- Closes the open end of a vacuum cleaner's brush roller and carries the steel pin on which that end turns.
- Datum: the end face of the roller's core; depths run into the core.
- Core: ABS, 20 mm outside, bore 14.6 mm at the mouth with 0.3° of taper. Its surface has six grooves 1.2 mm deep that hold glued strips and run out at this face.
- Pin: 3 mm in diameter, 14 long. Its inner end lies 6.4 deep, its outer end 7.6 outside.
- Ball bearing on the pin, centred 6.1 outside. The fixed bearing block begins 3.6 outside, and the housing's wall, which has a slot 7 mm wide round the axis, 1.5 outside at its foot; the wall leans 0.5° toward the core, and is 1.34 outside level with the core's top.
- Load: 7.5 N across the pin when a blade jams; 1,200 rpm.
- Dust and hair; never opened again.
- 100,000 a year.

ABS is the natural choice, since the core is ABS and the two can be welded for good. The spigot enters 7 mm and is a few hundredths larger than the tapered bore, so it centres itself before welding.

The pin needs a long grip, because the bearing sits outside. I give it a blind bore of 2.96 mm, 9 mm long, which starts in a nose outside the core. With the load 8 mm from the middle of the bore, the peak pressure is 7.5 / 27 + 6 × 7.5 × 8 / (3 × 9²) = 1.8 MPa, which ABS bears easily. The closed end sets the pin's depth.

The flange is 1 mm thick and as wide as the core, so it covers the ends of the grooves and clears the housing by 0.34 mm at the top, where the leaning wall comes nearest. The nose stops 0.7 mm short of the bearing block. Between spigot and hub the plug is hollow, so no wall is thick enough to sink.

CAD program (FreeCAD, mm):

```python
"""Roller plug. The origin is the middle of the roller, on its axis; the core's end face lies at z = -76, and depths into the core run toward +z."""

import FreeCAD as App
import Part
from FreeCAD import Vector

ROLLER_L = 152
CORE_D = 20
CORE_BORE = 14.6


def spin(*profile):
    """A profile of (radius, height) revolved about an upright axis."""
    points = [Vector(x, 0, z) for x, z in profile]
    face = Part.Face(Part.makePolygon(points + points[:1]))
    return face.revolve(Vector(0, 0, 0), Vector(0, 0, 1), 360)


h, r, seat = ROLLER_L / 2, CORE_D / 2, CORE_BORE / 2
plug = spin((1.78, -h - 2.9), (2.1, -h - 2.9), (3, -h - 1), (r, -h - 1), (r, -h), (seat + 0.04, -h), (seat - 0.02, -h + 7), (seat - 1.5, -h + 7), (seat - 1.6, -h + 1.4), (3.3, -h + 1.4), (3.2, -h + 7.6), (0, -h + 7.6), (0, -h + 6.4), (1.48, -h + 6.4), (1.48, -h - 2.6))

result = plug
Part.show(result)
```
